On deck, a safety pin of 6 mm diameter carries an underwater vehicle's drop weight. It is pushed in blind from the left side, and needs a guide to the weight that also bears it there.

Measure from the keel plate's top and from the middle of the weight's window, outward to the left. The pin's axis runs level at a height of 6 mm. It enters through a 7.5 mm hole, centred on that axis, in a rail whose inner face is at 235 mm. The window's edge is at 39 mm and the weight's side at 35 mm.

A hull passes over the way, with its lowest point 15 mm above the keel at 112 mm out. From 175 to 231 mm out, ballast stands on both sides with 15 mm between the stacks, centred on the pin.

A knock on the weight puts 125 N downward on this end of the pin. Silt will get in. The keel may be drilled and tapped, but a drain window leaves it open under the way from 60 to 168 mm out. One piece is needed.

A long bore with a slot and a foot would take several set-ups to machine, so this single piece is sintered in PA12, which doesn't corrode in sea water.

The bar is 12 x 12 mm. That leaves 3 mm under the hull and 1.5 mm to the ballast on each side. It runs from 233 mm out to 42.5 mm, across the drain window and short of the weight's.

The bore is 7.5 mm, so the pin slides with silt about. Its centre sits at 6.75 mm, which puts the floor at 3 mm and the resting pin's axis at the required 6. The mouth opens to 9.5 mm; its lower edge lies below that of the rail's hole, so the tip can't catch. A 4 mm slot along the top lets silt wash out, and is too narrow for the pin to escape.

At the inner end a 44 mm foot takes two M5 screws beside the bore. It stands from 42.5 to 54.5 mm out, on the strip of keel between the two windows. There 125 N on 6 x 12 mm is only 1.7 MPa. A 6 mm peg near the mouth keeps the long arm in line.

CAD program (CadQuery, mm):

```python
"""Pin guide. Leads the safety pin under the control hull, and bears it beside the drop weight. Silt washes out of its slot. Origin: on the keel, over the middle of the weight's window."""

import cadquery as cq

FRAME_X = 250  # outer face of the rail
BASE_T = 8
RAIL_W = 15
CLEAR = {3: 3.4, 4: 4.5, 5: 5.5, 6: 6.6}  # clearance holes
SAFETY_D = 6
SAFETY_GRIP = 305
SAFETY_BAR, SAFETY_FOOT, SAFETY_SCREW_Y, SAFETY_PLAY = 12, 44, 15, 0.5  # section of the bar, length of the foot, its screws, and the pin's end play
SAFETY_Z, SAFETY_X = BASE_T + SAFETY_BAR / 2, SAFETY_GRIP - FRAME_X - SAFETY_PLAY - SAFETY_BAR / 2  # the pin's axis, over the keel's underside; the middle of the foot
SAFETY_WAY = 7.5
SAFETY_MOUTH = 9.5
GUIDE_END, GUIDE_SLOT, GUIDE_PEG, GUIDE_PEG_X = FRAME_X - RAIL_W - 2, 4, 6, -222

axis, length = SAFETY_Z - BASE_T + (SAFETY_WAY - SAFETY_D) / 2, GUIDE_END - SAFETY_X + SAFETY_BAR / 2  # the pin lies on the bore's floor
bar = cq.Workplane("XY", origin=(-GUIDE_END, 0, 0)).box(length, SAFETY_BAR, SAFETY_BAR, centered=(False, True, False))
foot = (
    cq.Workplane("XY", origin=(-SAFETY_X, 0, 0))
    .box(SAFETY_BAR, SAFETY_FOOT, SAFETY_BAR, centered=(True, True, False))
    .edges("|Z")
    .fillet(2)
)
# keeps the mouth in line with the rail's hole
peg = (
    cq.Workplane("XY", origin=(GUIDE_PEG_X, 0, 0))
    .circle(GUIDE_PEG / 2)
    .extrude(-GUIDE_PEG)
    .faces("<Z")
    .edges()
    .chamfer(0.6)
)
slot = cq.Workplane("XY", origin=(-GUIDE_END, 0, axis)).box(
    length, GUIDE_SLOT, SAFETY_BAR, centered=(False, True, False)
)

guide = (
    bar.union(foot)
    .union(peg)
    .copyWorkplane(cq.Workplane("ZY", origin=(-GUIDE_END, 0, axis)))
    .cskHole(SAFETY_WAY, SAFETY_MOUTH, 30)
    .cut(slot)
    .copyWorkplane(cq.Workplane("XY", origin=(-SAFETY_X, 0, SAFETY_BAR)))
    .pushPoints([(0, s * SAFETY_SCREW_Y) for s in (-1, 1)])
    .hole(CLEAR[5])
)

result = guide
```
